- A cover for the keyed shaft end of a servo motor. It guards the ground surface and the key in store and transport, and comes off by hand when the motor is coupled.
- Shaft: 19 mm across, from 4.5 to 35 mm ahead of the mounting face, with a 1 mm x 45° chamfer at its end; behind that it steps up to 20 mm.
- Key: 6 mm wide, its top 12 mm from the axis, from 8 to 33 mm ahead of the face.
- The motor's pilot, 3 mm high, stays bare.
- It must not fall off when the motor is handled, mark the shaft, or trap air as it is pushed on.
- 20,000 a year.

The cap has to stretch a little, grip and let go without a scratch, so it is moulded in soft LDPE.

Its section follows shaft and key, with about 1.2 mm of wall over most of its length. A plain round cap over the key would touch the shaft on one side only. The mouth ends 5 mm ahead of the mounting face, 0.5 short of the shaft's step, so the pilot stays free.

Most of the bore is loose, by 0.45 mm a side at the mouth, and narrows with 0.6° of draft. Only the last 3 mm at the closed end are tight, by 0.15 mm a side. The shaft's chamfer leads it into this ring and takes up 1 mm of it, so 2 mm grip the full diameter. So the cap slides on easily and grips at the end of its stroke.

A 1 mm vent goes through the end wall, 11 mm from the axis on the key's side. The shaft's radius is 9.5 mm, so its end face can't cover the vent.

The part in OpenSCAD (millimetres):

```openscad
// Shaft cap.

$fn = 96;

SHAFT_D = 18.99;
SHAFT_L = 35;
KEY = [6, 25];
KEY_FLOOR = 15.5;
CAP_WALL = 1.3;
CAP_MOUTH_Z = -5;
CAP_VENT = [1, 11];  // diameter, from the axis toward the key
CAP_GRIP = [0.15, 3];  // how far its gripping ring is tight on each side, over what length
DRAFT = 0.6;
eps = 0.01;

depth = SHAFT_L + CAP_MOUTH_Z;

// A round post down from z = 0, where its radius is r; its side leans in by the draft.
// Its lower edge is filleted, and it reaches above z = 0 by over.
module post(r, height, fillet = 0, over = 0) {
    steps = fillet > 0 ? 8 : 0;
    inset = (height - fillet) * tan(DRAFT) + fillet / cos(DRAFT);
    rotate_extrude()
        polygon(concat(
            [[0, over], [r + over * tan(DRAFT), over]],
            [for (i = [0 : steps])
                let (a = DRAFT + (90 - DRAFT) * i / max(steps, 1))
                [r - inset + fillet * cos(a), -height + fillet * (1 - sin(a))]],
            [[0, -height]]
        ));
}

// The shaft end with its key, grown all round and drawn down with draft.
module drafted_cap(grow, height, fillet = 0, over = 0) {
    corner = max(grow - 0.4, 0.4);
    key_end = KEY_FLOOR + KEY[0] - SHAFT_D / 2 + grow;
    key_side = KEY[0] / 2 + grow;

    post(SHAFT_D / 2 + grow, height, fillet, over);
    hull()
        for (x = [key_end - SHAFT_D / 2 + corner, key_end - corner], side = [-1, 1])
            translate([x, side * (key_side - corner), 0])
                post(corner, height, fillet, over);
}

difference() {
    translate([0, 0, CAP_MOUTH_Z])
        drafted_cap(CAP_WALL + 0.35, depth + CAP_WALL, fillet = 0.8);

    translate([0, 0, CAP_MOUTH_Z])
        drafted_cap(0.45, depth - CAP_GRIP[1], over = eps);

    // gripping ring
    translate([0, 0, CAP_GRIP[1] - SHAFT_L])
        drafted_cap(-CAP_GRIP[0], CAP_GRIP[1], over = eps);

    // vent
    translate([CAP_VENT[1], 0, -SHAFT_L - CAP_WALL - eps])
        cylinder(d = CAP_VENT[0], h = CAP_WALL + 2 * eps);
}
```
